An M.2 drive lies level above an adapter board, plugged in at one end. This part carries and locates its free end. The user moves it between four identical board holes to suit the drive's length, holding it in the fingers.

Heights are from the board's top face, on the hole's axis.

- Board: 1.44 to 1.70 mm thick, hole 3.2 mm, in a bare metal ring 5.1 mm across. Stay within the ring.
- Drive card: underside at 2.45 mm, level within 0.1 mm; 0.8 mm thick. Its half-round 3.5 mm notch is centred on the axis, but may sit 0.15 mm off.
- Two M2 × 2 screws with 5 mm heads: one from under the board at 0.15 N·m, one down onto the card at 0.1 N·m. Their tips must not meet, and both heads must clamp.
- Undoing the upper screw must not turn the part.
- Indoor server air, about 55 °C.
- Quantity: 10,000 a year, one per adapter.

Both screws must clamp, so the part bears on its shoulders and never on its ends. The 5 mm body is 2.45 mm high and sets the drive's level. Below it, a 3 mm pilot centres in the hole with 0.1 mm play all round. At 1.3 mm long, it stays 0.14 mm short of the thinnest board's underside.

Above, a 2.8 mm spigot leaves 0.35 mm in the notch, enough for the 0.15 mm offset plus the pilot's play. It is 0.6 mm high, under the card's 0.8 mm, and raises the upper screw's grip from 1.2 to 1.8 mm.

The bore is M2 right through. The tips stay at least 0.69 mm apart.

The lower screw pulls 0.15 / (0.2 × 0.002) = 375 N, about 95 MPa in the pilot's wall: too much for nylon, easy for brass C360. Friction under the body holds 0.2 × 375 × 2 = 150 N·mm against the upper screw's 100. The part is turned, knurled for grip and tapped in one set-up, then tumbled.

CAD program (FreeCAD, mm):

```python
"""Post. z = 0 bears on the board; the knurled body is as high as the slot's floor, so the drive lies level."""

import FreeCAD as App
import Part
from FreeCAD import Vector

SLOT_FLOOR = 2.45
POST_DIAMETER, POST_CHAMFER, EDGE_BREAK = 5, 0.2, 0.1  # it stands within the drive hole's ring
PILOT, PILOT_LENGTH = 3, 1.3  # in the drive hole, and shorter than the thinnest board
NOTCH_SPIGOT, NOTCH_SPIGOT_LENGTH = 2.8, 0.6  # in the M.2 card's notch of 3.5, with room for a card 0.15 too long
SCREW = 2

top = SLOT_FLOOR + NOTCH_SPIGOT_LENGTH

# half section as (radius, z), from the bottom of the screw hole outwards and up
section = [
    (SCREW / 2, -PILOT_LENGTH),
    (PILOT / 2 - EDGE_BREAK, -PILOT_LENGTH),
    (PILOT / 2, -PILOT_LENGTH + EDGE_BREAK),
    (PILOT / 2, 0),
    (POST_DIAMETER / 2 - EDGE_BREAK, 0),
    (POST_DIAMETER / 2, EDGE_BREAK),
    (POST_DIAMETER / 2, SLOT_FLOOR - EDGE_BREAK),
    (POST_DIAMETER / 2 - EDGE_BREAK, SLOT_FLOOR),
    (NOTCH_SPIGOT / 2, SLOT_FLOOR),
    (NOTCH_SPIGOT / 2, top - POST_CHAMFER),
    (NOTCH_SPIGOT / 2 - POST_CHAMFER, top),
    (SCREW / 2, top),
]
points = [Vector(r, 0, z) for r, z in section]
profile = Part.Face(Part.makePolygon(points + points[:1]))
post = profile.revolve(Vector(0, 0, 0), Vector(0, 0, 1), 360)

result = post
Part.show(result)
```
